A robot's carriage plate runs 50 mm above the four runner blocks of its floor track, and this part fills that gap at each block. Measure from the centre of the block's top face, which is 80 mm along the rail and 70 mm across, with M8 threads at ±25 mm both ways. The plate's screws come down into those threads. Over one of the two rails the plate also has two 8 mm reamed holes above each block, at ±25 mm along the rail on the centre line, from which the block must take its position across the track. In normal moves each part carries up to 20 kN down, 17 kN up and 8 kN sideways. All four must be equally high, or the plate strains the rails. Oil mist and scale settle here. 480 are needed a year.

The block needs a stiff, level seat and a side to lie against. A solid piece of S235 does both: 80 x 70 mm like the block's top, and 50 mm high. Bright flat bar is sawn, then milled, drilled and blackened.

One long side stands out 6 mm and reaches 6 mm down past the seat. The block is pushed against this lip, which sees 8,000 / (80 x 6) = 17 MPa on its face. At its root, 6 mm thick, it bends to 8,000 x 3 / (80 x 6² / 6) = 50 MPa, far under the 235 MPa at which S235 yields. The other way the screws, in 9 mm holes, hold it by friction.

The top has two 8 mm reamed holes, 50 mm apart, for a dowel and a diamond pin. The second pin leaves their distance free. I ream them in all four, so that there is only one piece to stock.

Equal height matters more than exact height, so the pieces are ground in sets of four.

The part in CadQuery (millimetres):

```python
"""Riser."""

import math
import cadquery as cq

DRILL_POINT = 140


def corners(a, b):
    return [(a, b), (-a, b), (-a, -b), (a, -b)]


DECK = 165
CLEAR = {3: 3.4, 4: 4.5, 5: 5.5, 6: 6.6, 8: 9, 10: 11, 12: 13.5, 16: 17.5, 20: 22}
BED_TOP = 35
BLOCK_WIDTH = 70
BLOCK_HEIGHT = 55
BLOCK_BOLTS = corners(25, 25)
CARRIAGE = 25
RISER = (80, BLOCK_WIDTH, DECK - CARRIAGE - BED_TOP - BLOCK_HEIGHT)
SMALL_PIN_D = 8
RISER_LIP, RISER_PINS = (6, 6), [(-25, 0), (25, 0)]  # a block lies against its riser's lip; each riser under the plate's reamed holes has a dowel and a diamond pin
PIN_HOLE_DEPTH = 9


def reamed_hole(d, depth):
    """The cutter of a blind reamed hole, its mouth at the origin; it ends in its drill's point."""
    r, bottom = d / 2, depth + 0.6
    tip = bottom + r / math.tan(math.radians(DRILL_POINT / 2))
    return (
        cq.Workplane("XZ")
        .polyline([(0, 0), (r, 0), (r, -bottom), (0, -tip)])
        .close()
        .revolve(360, (0, 0, 0), (0, 1, 0))
    )


(length, width, height), (lip, drop) = RISER, RISER_LIP
section = [(width / 2, 0), (width / 2, height), (-width / 2 - lip, height), (-width / 2 - lip, -drop), (-width / 2, -drop), (-width / 2, 0)]
riser = (
    cq.Workplane("YZ")
    .polyline(section)
    .close()
    .extrude(length / 2, both=True)
    .faces(">Z")
    .workplane(origin=(0, 0, height))
    .pushPoints(BLOCK_BOLTS)
    .hole(CLEAR[8])
)

pin_hole = reamed_hole(SMALL_PIN_D, PIN_HOLE_DEPTH)
for x, y in RISER_PINS:
    riser = riser.cut(pin_hole.translate((x, y, height)))

result = riser
```
